Two pairs of parallel links raise a camera head on a sewer crawler and keep it level; this is the link of the forward pair. It joins two pivots exactly 250 mm apart. Each is an 8 mm pin that leaves 5.4 mm between its shoulder and its clip, and carries a plain bush 10 mm outside and 5 mm long. The link swings from 5.5° to 65.5° above level. Its neighbour in the same plane moves parallel to it. At the lowest position their centre lines are 26.4 mm apart, and a lug on the neighbour reaches 14.5 mm toward this link. If the head jams under the pipe's crown, each link is pushed lengthwise with about 700 N. It works in sewage and gets knocked. Make 400 a year.

A straight, flat link with two holes carries a lengthwise push with the least work. I cut it by laser from 5 mm 304, which needs no coating in sewage, and ream both bush seats in one set-up, because their 250 mm spacing keeps the head level.

The 5 mm thickness matches the bush and leaves 0.4 mm of side play on the pin. The width is 20 mm. That gives 5 mm of metal beside each 10 mm hole and still passes the neighbour's lug with 26.4 − 14.5 − 10 = 1.9 mm to spare.

A thin link under push could buckle sideways. With I = 20 × 5³ / 12 = 208 mm⁴ over 250 mm the limit is about 6.3 kN, far above 700 N. The bush sees 700 / (8 × 5) = 18 MPa. The ends have 8 mm corners, so they do not catch on pipe joints.

The model, in build123d:

```python
"""Front bar."""

from build123d import *

Z = Vector(0, 0, 1)
BAR_L = 250
FRONT_BAR_W = 20
FRONT_BAR_T = 5
PIVOT_BUSH_D = 10


def along(point, way, across=None):
    """A place at point whose z runs along way."""
    return Location(Plane(origin=point, z_dir=way, x_dir=across))


def outline(*points):
    with BuildSketch(mode=Mode.PRIVATE) as sketch:
        with BuildLine():
            Polyline(*points, close=True)
        make_face()
    return sketch.sketch


def prism(sketch, plane, start, end, mode=Mode.ADD):
    """A sketch laid on a plane and extruded from start to end along the plane's normal."""
    extrude(plane.offset(start) * sketch, end - start, dir=plane.z_dir, mode=mode)


def rounded(length, width, radius=0, at=(0, 0)):
    with BuildSketch(mode=Mode.PRIVATE) as sketch:
        with Locations(at):
            if radius * 2 == min(length, width):
                SlotOverall(max(length, width), min(length, width), rotation=90 * (width > length))
            elif radius:
                RectangleRounded(length, width, radius)
            else:
                Rectangle(length, width)
    return sketch.sketch


def turned(*points, mode=Mode.ADD, place=Location()):
    """Revolves a profile of (diameter, z) about z."""
    section = place * Plane.XZ.location * outline(*[(d / 2, z) for d, z in points])
    revolve(section, Axis.Z.located(place), mode=mode)


def sink(points, way, *profile):
    """Sinks a hole of that profile, (diameter, depth), at each point."""
    with BuildPart(mode=Mode.PRIVATE) as tool:
        turned((0, profile[0][1]), *profile, (0, profile[-1][1]))
    with Locations(*[along(point, way) for point in points]):
        add(tool.part, mode=Mode.SUBTRACT)


def drill(points, way, d, depth, lead=0):
    sink(points, way, *([(d + 2 * lead, 0), (d, lead)] if lead else [(d, 0)]), (d, depth))


with BuildPart() as bar:
    prism(rounded(BAR_L + FRONT_BAR_W, FRONT_BAR_W, 8, (BAR_L / 2, 0)), Plane.XY, 0, FRONT_BAR_T)
    drill([(0, 0, 0), (BAR_L, 0, 0)], Z, PIVOT_BUSH_D, FRONT_BAR_T)

result = bar.part
```
